Seven sliding plates lie in the open pocket of a roller housing, and the wire's force tries to tip them out. A strip along each long side must hold them down. Distances in mm from the wire line, which runs along the housing's middle.

- The housing is 336.55 long. Its wall top, on which the strip rests, runs from 73.0 to 98.4.
- The plates are 38 wide, and their tops lie 0.05 below the wall top. A plate's end can draw in to 60.3, and must still be held there.
- Rollers stand on the plates and reach out to 51.9.
- At both ends of the housing a shoulder rises above the wall top, out to 57.15.
- The wall has 5/16-18 threads, 16 deep, at 82.55 from the wire, 49 and 133.35 to each side of mid-length.
- Each plate lifts with up to 0.41 kN.
- Oily, dusty, indoors. 320 a year.

The strip has to reach past 60.3 mm to hold a drawn-in plate, yet stay outside the shoulder at 57.15 mm. I put its inner edge at 57.45 mm. That leaves 0.3 mm to the shoulder, 5.6 mm to the rollers and a 2.9 mm hold on the plate at its worst position.

C45 flat bar, 6.35 mm thick, is enough. A plate lifting with 0.41 kN acts 22 mm from the screw line, which gives 9 N m. Even if only the 21 mm of a plate's width beside a countersink carries it, that is about 64 MPa.

The underside is ground, because the plates have only 0.05 mm of clearance and a bowed strip would pinch them. Four countersunk holes match the threads in the wall, and a land of 1.8 mm remains under each countersink. The strip runs the full 336.55 mm of the housing and is blackened.

CAD program (CadQuery, mm):

```python
"""Cap strip. Origin: middle of the underside; +y is the outer edge."""

import cadquery as cq

IN = 25.4
SINK_ANGLE = 82  # the seat of an ASME B18.3 countersunk head
BANK_L = 13.25 * IN
BANK_W = 7.75 * IN
SHOULDER_W = 4.5 * IN
CAP_GAP = 0.3  # to the lugs' shoulders
CAP_W, CAP_T = (BANK_W - SHOULDER_W) / 2 - CAP_GAP, IN / 4
CAP_Y = (BANK_W - CAP_W) / 2
CAP_SCREW_XS, CAP_SCREW_Y = [-5.25 * IN, -49, 49, 5.25 * IN], 3.25 * IN
CAP_HOLE = 8.8
CAP_SINK = 16.7

cap = (
    cq.Workplane("XY")
    .box(BANK_L, CAP_W, CAP_T, centered=(True, True, False))
    .faces(">Z")
    .workplane(origin=(0, 0, CAP_T))
    .pushPoints([(x, CAP_SCREW_Y - CAP_Y) for x in CAP_SCREW_XS])
    .cskHole(CAP_HOLE, CAP_SINK, SINK_ANGLE)
)

result = cap
```
